- One side wall of a tracked robot's hull; it carries a driven wheel in front and a tensioned idler behind.
- Datum: x aft from mid-wheelbase, y up from the ground. The wheels turn 6 mm outside the wall.
- Drive housing at (-107.5, 61.5): 26 mm spigot, four M3 screws on a 36 mm circle at 45 degrees.
- Idler axle at (107.5, 61.5): a tongue 18 mm long and 10 mm high (an 18 mm round with two flats) that must slide 8 mm forward and 2 mm aft. Its anchor takes M4 screws at (134.5, 54.5) and (134.5, 68.5).
- Floor: M4 at height 48, x = -140, -66, 70, 148.
- Cross members: 3.5 mm wood screws at height 79, x = -152, -138, -60, -30, 14, 50, 115.
- From x = 14 aft, the deck sheet's underside is flat at 129.2, then curves down at 67.2 mm radius about (97, 62). Its screws enter at x = 57 and 38 degrees round the curve.
- Belt pull: 100 N, 26 mm outside the wall.
- Needed: 5 a year.

Everything meets in one flat wall, so I mill it from 8 mm HDPE sheet. That is thick enough to take the deck's screws in its edge: a 2.2 mm pilot leaves 2.9 mm of plastic on each side.

The top and tail follow the deck's underside exactly, so the sheet lies on the edge from x = 14 round the tail. With the wheels turning only 6 mm away, the screws for floor, cross members and anchor are countersunk flush.

The idler's slot is 32 x 10.2 mm, and its flats keep the axle from turning. A 30 mm slot would miss the tongue's 10 mm of travel: there would be 1 mm to spare at mid-height, but the corners of the tongue's flats would strike the slot's 3.5 mm corner radii 0.15 mm short of each end, and sooner if the tongue lay on one flat. At 32 mm the corners have 0.85 mm to spare at each end, and still just clear if the tongue lies on one flat. The drive housing sits in a plain 26 mm hole with a small lead-in.

A pocket of 196 x 32 mm, 5 mm deep, lightens the inner face by about 30 g. It ends at x = 44, well clear of the deck screw's pilot at x = 57.

The part in OpenSCAD (millimetres):

```openscad
// Left side. x runs aft, y up from the ground, z outward.

$fn = 96;
eps = 0.01;

M3_FREE = 3.4;
M4_FREE = 4.5;
WOOD_HEAD = 7;
WOOD_FREE = 3.7;
TAPPING_PILOT = 2.2;
M4_SINK = 9;
LEAD_IN = 0.5;
SIDE_T = 8;
SIDE_FRONT = -162;
SIDE_BOTTOM = 38;
SIDE_CORNER = 15;
DECK_Z = 130;
DECK_T = 0.8;
// in the inner face
SIDE_POCKET = [196, 32];
SIDE_POCKET_AT = [-54, 106];
SIDE_POCKET_DEPTH = 5;
POCKET_R = 7;
SIDE_TOP = DECK_Z - DECK_T;
TAIL_Y = 97;
TAIL_R = 68;
TAIL_Z = DECK_Z - TAIL_R;
DECK_SCREW_Y = 57;
TAIL_SCREW_ANGLE = 38;
DECK_PILOT_DEPTH = 14;
TRAY_SCREW_Y = [-140, -66, 70, 148];
TRAY_SCREW_Z = 48;
SHELF_Z = 75;
SHELF_T = 8;
SHELF_MID = SHELF_Z + SHELF_T / 2;
SHELF_SCREW_Y = [-60, -30, 14, 50, 115];
BAR_Y = -145;
BAR_SCREW_PITCH = 14;
BAR_SCREW_Y = [BAR_Y - BAR_SCREW_PITCH / 2, BAR_Y + BAR_SCREW_PITCH / 2];
PITCH = 10;
WHEEL_TEETH = 37;
BELT_TEETH = 80;
WHEELBASE = (BELT_TEETH - WHEEL_TEETH) * PITCH / 2;
AXLE_Y = WHEELBASE / 2;
AXLE_Z = 61.5;
TONGUE_D = 18;
TENSION_SLACK = 8;
TENSION_TIGHT = 2;
TENSION_SLOT_W = 10.2;
TENSION_SLOT_R = 3.5;
SLIDE_REAR = 16;
ANCHOR_W = 10;
ANCHOR_SCREWS = [[0, -7], [0, 7]];
JAM_ROOM = 4;
ANCHOR_Y = AXLE_Y + SLIDE_REAR + TENSION_TIGHT + JAM_ROOM + ANCHOR_W / 2;
HOUSING_SPIGOT_D = 26;
HOUSING_PCD = 36;
HOUSING_SCREWS = [for (a = [45, 135, 225, 315]) HOUSING_PCD / 2 * [cos(a), sin(a)]];

// On the wall's edge under the deck sheet, so many degrees round the tail from its top.
function tail(angle) = [TAIL_Y, TAIL_Z] + (TAIL_R - DECK_T) * [sin(angle), cos(angle)];

SIDE_PILOTS = [[[DECK_SCREW_Y, SIDE_TOP], 0], [tail(TAIL_SCREW_ANGLE), TAIL_SCREW_ANGLE]];
SIDE_WOOD_HOLES = [for (y = concat(SHELF_SCREW_Y, BAR_SCREW_Y)) [y, SHELF_MID]];
SIDE_TRAY_HOLES = [for (y = TRAY_SCREW_Y) [y, TRAY_SCREW_Z]];
SIDE_ANCHOR_HOLES = [for (p = ANCHOR_SCREWS) [ANCHOR_Y, AXLE_Z] + p];
SIDE_HOUSING_HOLES = [for (p = HOUSING_SCREWS) [-AXLE_Y, AXLE_Z] + p];

// The room of a blind hole under the origin, with the drill's point.
module pilot(d, depth) {
    rotate_extrude()
        polygon([[0, 1], [0, -depth - 0.3 * d], [d / 2, -depth], [d / 2, 1]]);
}

// A place in the wall's edge, its z leaning aft from upright.
module leaning(at, angle) {
    translate([at[0], at[1], SIDE_T / 2])
        rotate([-90, 0, -angle])
            children();
}

module rounded_rectangle(size, r) {
    offset(r = r)
        square([size[0] - 2 * r, size[1] - 2 * r], center = true);
}

// A hole through the wall, with a 90 degree countersink in the outer face.
module countersunk_hole(r, sink_r) {
    rotate_extrude()
        polygon([
            [0, -eps],
            [r, -eps],
            [r, SIDE_T - (sink_r - r)],
            [sink_r + eps, SIDE_T + eps],
            [0, SIDE_T + eps]
        ]);
}

module outline() {
    difference() {
        hull() {
            for (y = [SIDE_BOTTOM + SIDE_CORNER, SIDE_TOP - SIDE_CORNER])
                translate([SIDE_FRONT + SIDE_CORNER, y])
                    circle(SIDE_CORNER);
            intersection() {
                translate([TAIL_Y, TAIL_Z])
                    circle(TAIL_R - DECK_T, $fn = 360);
                translate([TAIL_Y - TAIL_R, SIDE_BOTTOM])
                    square(2 * TAIL_R);
            }
        }
        // the tongue's corners clear the slot's radii
        translate([AXLE_Y + (TENSION_TIGHT - TENSION_SLACK) / 2, AXLE_Z])
            rounded_rectangle([TONGUE_D + TENSION_SLACK + TENSION_TIGHT + 4, TENSION_SLOT_W], TENSION_SLOT_R);
        for (p = SIDE_HOUSING_HOLES)
            translate(p)
                circle(M3_FREE / 2);
    }
}

difference() {
    linear_extrude(SIDE_T)
        outline();

    translate([SIDE_POCKET_AT[0], SIDE_POCKET_AT[1], -eps])
        linear_extrude(SIDE_POCKET_DEPTH + eps)
            rounded_rectangle(SIDE_POCKET, POCKET_R);

    for (p = SIDE_WOOD_HOLES)
        translate([p[0], p[1], 0])
            countersunk_hole(WOOD_FREE / 2, WOOD_HEAD / 2);

    for (p = concat(SIDE_TRAY_HOLES, SIDE_ANCHOR_HOLES))
        translate([p[0], p[1], 0])
            countersunk_hole(M4_FREE / 2, M4_SINK / 2);

    translate([-AXLE_Y, AXLE_Z, 0])
        countersunk_hole(HOUSING_SPIGOT_D / 2, HOUSING_SPIGOT_D / 2 + LEAD_IN);

    for (p = SIDE_PILOTS)
        leaning(p[0], p[1])
            pilot(TAPPING_PILOT, DECK_PILOT_DEPTH);
}
```
